- Job: drive a toothed belt that pulls the carriage of a linear axis, 256 mm a turn.
- Belt: 8M profile, 8 mm pitch, 50 mm wide, polyurethane with steel cords, wrapped half round.
- Shaft: steel seat 30.05 mm in diameter, with a collar 27.2 mm from the belt's middle plane. A key 8 x 7 x 40 mm stands 3 mm out of it. The joint must have no play.
- Each side takes a guide flange: bore 52 mm, 1.5 mm thick, three M4 screws on a 61 mm circle, face 26 mm from the middle plane.
- Room: a pocket 66 mm wide and 98 mm across.
- Loads: 43 N m both ways, belt pull up to 4,900 N, 300 rpm.
- Needed: 300 a year.

At 8 mm pitch, 256 mm a turn means 32 teeth. Bar with this tooth form is sold in aluminium, so I turn the pulley from toothed 6061-T6 bar and cut no teeth. Hard anodising protects the flanks from wear.

The load is mild: 43 N m at 40.7 mm is 1,055 N, or 66 N on each of the 16 teeth in mesh.

- The toothed part is 52 mm wide, 2 mm more than the belt.
- The bore is 30 H7, 0.05 mm tight on the shaft. Heating by 120 K opens it by 0.08 mm, so it slides on. Backlash cannot start in the joint.
- A broached keyway, 8 mm wide, backs up the fit. The key presses with 2,870 N on 3 x 32 mm, or 30 MPa.
- A step of 51.8 mm diameter and 1.2 mm height centres each flange. It is lower than the sheet, so the screws clamp the flange.

The part in build123d (millimetres):

```python
"""Drive pulley."""

from math import cos, hypot, pi, radians, sin
from typing import NamedTuple
from build123d import *

def ring(circle, count, first=0):
    return [(circle / 2 * cos(radians(first + 360 * k / count)), circle / 2 * sin(radians(first + 360 * k / count))) for k in range(count)]


PITCH = {3: 0.5, 4: 0.7, 5: 0.8, 6: 1.0, 8: 1.25, 10: 1.5}
CORE = {3: 2.5, 4: 3.3, 5: 4.2, 6: 5.0, 8: 6.8, 10: 8.5}
LEAD = 0.5  # lead-in chamfer on bores, pilots and shaft ends
KEYS = {8: (7, 40, 4.0, 3.3), 6: (6, 25, 3.5, 2.8)}  # DIN 6885 A by width: height, length, depth in the shaft, in the hub
WAYS = {"+X": (1, 0, 0), "-X": (-1, 0, 0), "+Y": (0, 1, 0), "-Y": (0, -1, 0), "+Z": (0, 0, 1), "-Z": (0, 0, -1)}


class Holes(NamedTuple):
    """Like holes in one face: the way that it looks, its level, and the other two coordinates of each hole."""
    kind: str
    side: str
    level: float
    spots: list
    d: float
    depth: float
    through: bool = False
    sink: tuple = (0, 0)

    def mouths(self):
        k = "XYZ".index(self.side[1])
        return [Vector(*spot[:k], self.level, *spot[k:]) for spot in self.spots]

    def places(self, out=0):
        way = Vector(WAYS[self.side])
        return [Plane(mouth + way * out, z_dir=way).location for mouth in self.mouths()]

    def drilled(self):
        return self.depth + (0 if self.through else {"tap": 3 * PITCH.get(self.d, 0), "ream": 0.5, "drill": 0}[self.kind])


def tapped(side, level, spots, screw, depth, through=False):
    return Holes("tap", side, level, spots, screw, depth, through)


TEETH = 32
BELT_PITCH = 8
CORD = 0.686
PITCH_R = TEETH * BELT_PITCH / (2 * pi)
PULLEY_R, PULLEY_WIDTH = PITCH_R - CORD, 52
GROOVE_R = 2.6
TOOTH_SINK = 0.95
TOOTH_TIP = 0.7
PULLEY_BORE = 30
RIM_BORE = 52
RIM_SPOTS = ring(61, 3, 180)
RIM_PILOT, RIM_LEAD, PULLEY_END = RIM_BORE - 0.2, 0.3, PULLEY_WIDTH / 2 + 1.2  # a step on each face of a pulley centres its flange
PULLEY_HOLES = [tapped("+Z", PULLEY_WIDTH / 2, RIM_SPOTS, 4, 10), tapped("-Z", -PULLEY_WIDTH / 2, RIM_SPOTS, 4, 10)]
CLAMP_LAND = 2
DOWN = (Align.CENTER, Align.CENTER, Align.MAX)
CUT = Mode.SUBTRACT


def bore(*sets):
    """Cuts each set of holes into the piece that is being built."""
    for h in sets:
        with Locations(*h.places()):
            Cylinder(h.d / 2, h.depth, align=DOWN, mode=CUT)
            if h.drilled() > h.depth:
                Cylinder((CORE[h.d] if h.kind == "tap" else h.d - 0.2) / 2, h.drilled(), align=DOWN, mode=CUT)
            if h.sink[1]:
                Cylinder(h.sink[0] / 2, h.sink[1], align=DOWN, mode=CUT)
            if h.kind == "ream":
                Cone(h.d / 2, h.d / 2 + LEAD, LEAD, align=DOWN, mode=CUT)


def contour(steps, inside=False, lead=LEAD):
    """Points (r, z) along stepped diameters (d, from, to), with a chamfer on each edge that stands out."""
    points, sign = [], -1 if inside else 1
    for k, (d, start, end) in enumerate(steps):
        drops = [sign * (d - steps[n][0]) / 2 if 0 <= n < len(steps) else 2 * lead for n in (k - 1, k + 1)]
        a, b = (lead if drop >= 2 * lead else 0.3 if drop > 0.6 else 0 for drop in drops)
        points += [(d / 2 - sign * a, start)] * bool(a) + [(d / 2, start + a), (d / 2, end - b)] + [(d / 2 - sign * b, end)] * bool(b)
    return points


def section(outside, inside=()):
    """Half the section of a turned piece; what is not bored reaches the axis."""
    inside = list(inside) or [(0, outside[0][1]), (0, outside[-1][1])]
    with BuildSketch(Plane.XZ) as half:
        Polygon(*outside, *inside[::-1], align=None)
    return half.sketch


def round_tooth(radius):
    """An 8M tooth or groove that points to -x from the belt's land at x = 0."""
    with BuildSketch() as tooth:
        with Locations((-TOOTH_SINK, 0)):
            Circle(radius)
            Rectangle(TOOTH_SINK + CLAMP_LAND + 1, 2 * radius, align=(Align.MIN, Align.CENTER))
    return tooth.sketch


def pulley_profile():
    with BuildSketch() as bar:
        Circle(PULLEY_R)
        with PolarLocations(PULLEY_R, TEETH):
            add(round_tooth(GROOVE_R), mode=CUT)
        fillet([v for v in bar.vertices() if hypot(v.X, v.Y) > PULLEY_R - 0.01], TOOTH_TIP)
    return bar.sketch


def pulley_blank(seat):
    """The toothed body with the pilots of its flanges, bored through."""
    with BuildPart() as pulley:
        extrude(pulley_profile(), PULLEY_WIDTH / 2, both=True)
        revolve(section(contour([(RIM_PILOT, -PULLEY_END, PULLEY_END)], lead=RIM_LEAD)), Axis.Z)
        revolve(section(contour([(seat, -PULLEY_END, PULLEY_END)], True)), Axis.Z, mode=CUT)
        bore(*PULLEY_HOLES)
    return pulley.part


with BuildPart() as pulley:
    add(pulley_blank(PULLEY_BORE))
    Box(PULLEY_BORE / 2 + KEYS[8][3], 8, 2 * PULLEY_END, align=(Align.MIN, Align.CENTER, Align.CENTER), mode=CUT)

result = pulley.part
```
